The lamp of an underwater camera has bright LEDs on a flat board. Much of their light leaves sideways and would be lost behind the front sheet; this part sends it forward.

Datum: lamp axis, and the insulating sheet on the board, on which the part stands; mm.

- The LEDs lie within a circle of 12.
- The front sheet has a round hole of 24 on the axis, its outer face at 20. The sheet's inside comes as near as 17.6 at the part's edge.
- A side plate stands 14 from the axis.
- M2.5 screws come from behind at 10 to either side of the axis, and reach 3.9 past the datum.
- Warm, dry air. It must not yellow or soften beside the LEDs.
- 150 a year.

At 150 a year a turned piece costs less than a coated moulding, and polished aluminium neither yellows nor softens. The body is 26 across, 1 mm off the side plate, and 14 high, 3.6 below the front sheet.

The bore starts as a straight 13 mm throat round the LEDs. From 6 mm up it opens to 23 at the rim, just inside the sheet's 24 hole. That cone leans atan(5 / 8) = 32° from the axis, so a ray at angle a leaves at 64° − a. Light that meets the cone at 40 to 80° is turned to within about 25° of the axis.

The throat is straight for the sake of the screws. Two M2.5 threads enter the base at radius 10, and their drill reaches 6.5 mm. With a cone from the base up, only about 0.1 mm would be left beside the drill's end; with the throat there are 2 mm.

The part in CadQuery (millimetres):

```python
"""Reflector."""

from math import radians, tan
import cadquery as cq

LAMP_SCREW_R = 10
REFLECTOR_R = 13
REFLECTOR_H = 14
REFLECTOR_THROAT = (6.5, 6)
LAMP_TAP = (2.5, 5.2)
PITCH = {1.6: 0.35, 2: 0.4, 2.5: 0.45, 3: 0.5, 4: 0.7, 5: 0.8, 6: 1}


def half_section(points):
    """The half section (r, z) of a round piece."""
    return cq.Workplane("XZ").polyline(points).close()


def drill_depth(d, depth):
    """How deep the tap drill's full diameter goes for a blind thread."""
    return depth + 3 * PITCH[d]


def tapped(d, depth):
    """A blind tapped hole, going up from the origin."""
    core, deep = (d - PITCH[d]) / 2, drill_depth(d, depth)
    return half_section(
        [(0, 0), (d / 2, 0), (d / 2, depth), (core, depth), (core, deep), (0, deep + core * tan(radians(31)))]
    ).revolve(360, (0, 0), (0, 1))


REFLECTOR_CONE = [(REFLECTOR_R - 1.5, REFLECTOR_H), REFLECTOR_THROAT]

reflector = half_section(
    [(REFLECTOR_THROAT[0], 0), (REFLECTOR_R, 0), (REFLECTOR_R, REFLECTOR_H), *REFLECTOR_CONE]
).revolve(360, (0, 0), (0, 1))
for s in (-1, 1):
    reflector = reflector.cut(tapped(*LAMP_TAP).translate((0, s * LAMP_SCREW_R, 0)))

result = reflector
```
